A lifting machine's control cabinet needs a body that a separate roof, floor and front frame will close to IP 54; roof and floor are 494 mm wide, 241.5 mm deep and 591 mm apart. Measured from the centre of the back's outer face (x right, y up, z forward), four M6 screws at (±190, ±270) run from rails behind, through the back and 12 mm spacers, to a plate carrying about 7 kg of equipment; a 40 mm cable nipple passes at (0, −170), a 0.9 kg resistor hangs outside on M4 fixings at (170, 138) and (170, −98), and an M16 gland sits at (224, −235). An M4 earth stud with a 10 mm contact flange is welded to the back's inner face at (222, −205), to bond the body to the mains earth. The right side takes two door hinges with M3 fixings at y = ±185 and ±215, z = 218, and a 22 mm switch neck at y = −130, z = 130; 30 bodies a year are needed for a dry hall.

The body has to seal, so I want few seams. One 1.5 mm DC01 sheet, folded into a U, makes the back and both sides. Only the earth stud and the edges against roof, floor and frame are left to weld, and DC01 folds and welds easily.

The bends have a 3 mm outside radius, and the U is 494 mm wide, 591 mm high and 241.5 mm deep to suit the plates that close it. The equipment's weight doesn't bend the thin back, because the M6 screws clamp it between rail and spacer; their holes are 6.6 mm.

Laser cutting the flat blank puts the large openings in place before folding: 40 mm for the nipple, 16.4 mm for the gland and 22.3 mm for the switch. Hinges and resistor go on pressed-in studs, which fill their own 3 and 4 mm holes and leave no loose screw to seal. The shell is powder coated after welding, with all studs' threads and the earth stud's contact flange masked, because paint there would break the earth connection.

CAD program (FreeCAD, mm):

```python
"""Cabinet shell."""

import math

import FreeCAD as App
import Part
from FreeCAD import Vector

CABINET_W = 500
CABINET_H = 600
CABINET_DEPTH = 250
SHEET = 1.5
DOOR_LIP = 20
FRAME_T = 3
GASKET_GAP = 4
SHELL_W, SHELL_H = CABINET_W - 4 * SHEET, CABINET_H - 6 * SHEET
SHELL_DEPTH = CABINET_DEPTH - SHEET - GASKET_GAP - FRAME_T
RAIL_Z = 270
RAIL_SCREW_X = 190
RAIL_SCREWS = [(x, y) for x in (-RAIL_SCREW_X, RAIL_SCREW_X) for y in (-RAIL_Z, RAIL_Z)]
MAIN_SWITCH_AT = (SHELL_W / 2, -130, 130)
HINGE_Y, HINGE_Z, HINGE_LEAF, HINGE_PITCH = 200, CABINET_DEPTH - DOOR_LIP - 2, 10, 15
ENTRY_Y = -170
ENTRY_D = 40
RESISTOR_AT = (170, 20)
RESISTOR_SIZE = (60, 220, 50)
RESISTOR_GLAND_AT = (224, -235)
RESISTOR_GLAND_D = 16
RESISTOR_STUDS = [(RESISTOR_AT[0], RESISTOR_AT[1] + way * (RESISTOR_SIZE[1] / 2 + 8)) for way in (-1, 1)]
BUTTON_HOLE = 22.3
CLEAR = {3: 3.4, 4: 4.5, 5: 5.5, 6: 6.6, 8: 9, 10: 11, 12: 13.5, 14: 15.5, 16: 17.5}
UP = Vector(0, 0, 1)
RIGHT = Vector(1, 0, 0)


def above(points, z):
    return [Vector(x, y, z) for x, y in points]


def drill(points, way, d, depth):
    """Round tools that go depth into the work at each point; way points out of the work."""
    return [Part.makeCylinder(d / 2, depth + 3, point - way * depth, way) for point in points]


def channel(width, depth, y):
    """A U of sheet, open toward +z, bent at a radius of its thickness."""
    x, bend = width / 2, 2 * SHEET

    def on_bend(side, r, angle):
        a = math.radians(angle)
        return Vector(side * (x - bend + r * math.cos(a)), y, bend - r * math.sin(a))

    def corner(side, r, start, end):
        return Part.Arc(on_bend(side, r, start), on_bend(side, r, 45), on_bend(side, r, end)).toShape()

    def line(a, b):
        return Part.LineSegment(a, b).toShape()

    outer, inner = bend, bend - SHEET
    left_out, left_in = Vector(-x, y, depth), Vector(-x + SHEET, y, depth)
    right_out, right_in = Vector(x, y, depth), Vector(x - SHEET, y, depth)
    return Part.Face(Part.Wire([
        line(left_out, on_bend(-1, outer, 0)),
        corner(-1, outer, 0, 90),
        line(on_bend(-1, outer, 90), on_bend(1, outer, 90)),
        corner(1, outer, 90, 0),
        line(on_bend(1, outer, 0), right_out),
        line(right_out, right_in),
        line(right_in, on_bend(1, inner, 0)),
        corner(1, inner, 0, 90),
        line(on_bend(1, inner, 90), on_bend(-1, inner, 90)),
        corner(-1, inner, 90, 0),
        line(on_bend(-1, inner, 0), left_in),
        line(left_in, left_out),
    ]))


def hinge_holes(width, z):
    return [Vector(width / 2, y + step, z) for y in (-HINGE_Y, HINGE_Y) for step in (-HINGE_PITCH, HINGE_PITCH)]


shell = channel(SHELL_W, SHELL_DEPTH, -SHELL_H / 2).extrude(Vector(0, SHELL_H, 0))

holes = drill(above(RAIL_SCREWS, SHEET), UP, CLEAR[6], SHEET)
holes += drill([Vector(0, ENTRY_Y, SHEET)], UP, ENTRY_D, SHEET)
holes += drill(above(RESISTOR_STUDS, SHEET), UP, 4, SHEET)
holes += drill(above([RESISTOR_GLAND_AT], SHEET), UP, RESISTOR_GLAND_D + 0.4, SHEET)
holes += drill(hinge_holes(SHELL_W, HINGE_Z - HINGE_LEAF), RIGHT, 3, SHEET)
holes += drill([Vector(*MAIN_SWITCH_AT)], RIGHT, BUTTON_HOLE, SHEET)

result = shell.cut(holes).removeSplitter()
Part.show(result)
```
